- Carries a servomotor at a fixed distance behind a mounting plate and encloses the shaft coupling between them.
- Datum: the plate's rear face and the shaft's axis.
- Plate: a 124 mm through-bore for centring, and four M8 threads on a 145 mm circle at 45°.
- Motor: its mounting face lies 80 mm behind the datum. Flange 130 mm square with four holes for M8 on the same circle; spigot 110 mm diameter, 4 mm high.
- The same four screws should hold motor and part.
- Coupling: 42 mm diameter, turning at up to 3,300 rpm. Motor and driven shaft must be in line.
- Load: 20 Nm peak torque and a motor of up to 12 kg, overhung, in any attitude.
- Hosed down from outside, IP65.
- 400 a year.

Everything but the two ends is one constant section, so it is a sawn length of extrusion. The section is the motor's own 130 mm square with 14 mm corners. It has a 104 mm bore and four 9 mm holes, through which long screws pass from the motor's flange into the plate.

The bore leaves 31 mm round the coupling. The wall is 13 mm at the sides and 16 mm between bore and screw holes, ample for 20 Nm and an overhung motor. It has no openings in its sides, so water can reach only the two flat joints and the screws. Bare metal faces would let a jet through, so both joints get flange sealant, also round the screw holes, and the screws get sealing thread lock.

Alignment comes from machining. The motor end is bored to 110 mm, 6 mm deep, so the 4 mm spigot never bottoms. At the plate end a spigot of 123.9 mm, 4 mm high, is milled inside the ring of screw holes. The shoulders lie exactly 80 mm apart.

CAD program (CadQuery, mm):

```python
"""Motor bell. z = 0 is the motor's mounting face and z points to the plate, whose rear face, the brief's datum, is at z = 80."""

import cadquery as cq

PILOT = 0.1
CLEARANCE = {3: 3.4, 4: 4.5, 5: 5.5, 6: 6.6, 8: 9, 10: 11, 12: 13.5, 16: 17.5, 20: 22, 24: 25}
# 130 frame
MOTOR_SIDE = 130
MOTOR_PCD = 145
MOTOR_SCREW = 8
MOTOR_SPIGOT_D = 110
SPIGOT_H = 4
BELL_L = 80
BELL_SPIGOT = 124
BELL_BORE = 104
LEAD_IN = 1

# body with the plate's spigot
bell = (
    cq.Workplane("XY")
    .rect(MOTOR_SIDE, MOTOR_SIDE)
    .extrude(BELL_L)
    .edges("|Z")
    .fillet(14)
    .faces(">Z")
    .workplane()
    .circle((BELL_SPIGOT - PILOT) / 2)
    .extrude(SPIGOT_H)
)

# bore and motor screws
bell = (
    bell.faces(">Z")
    .workplane()
    .hole(BELL_BORE)
    .polarArray(MOTOR_PCD / 2, 45, 360, 4)
    .hole(CLEARANCE[MOTOR_SCREW])
)

# motor spigot, with its lead-in
result = (
    bell.faces("<Z")
    .workplane()
    .circle(MOTOR_SPIGOT_D / 2)
    .cutBlind(-(SPIGOT_H + 2))
    .faces("<Z")
    .edges(cq.selectors.RadiusNthSelector(-1))
    .chamfer(LEAD_IN)
)
```
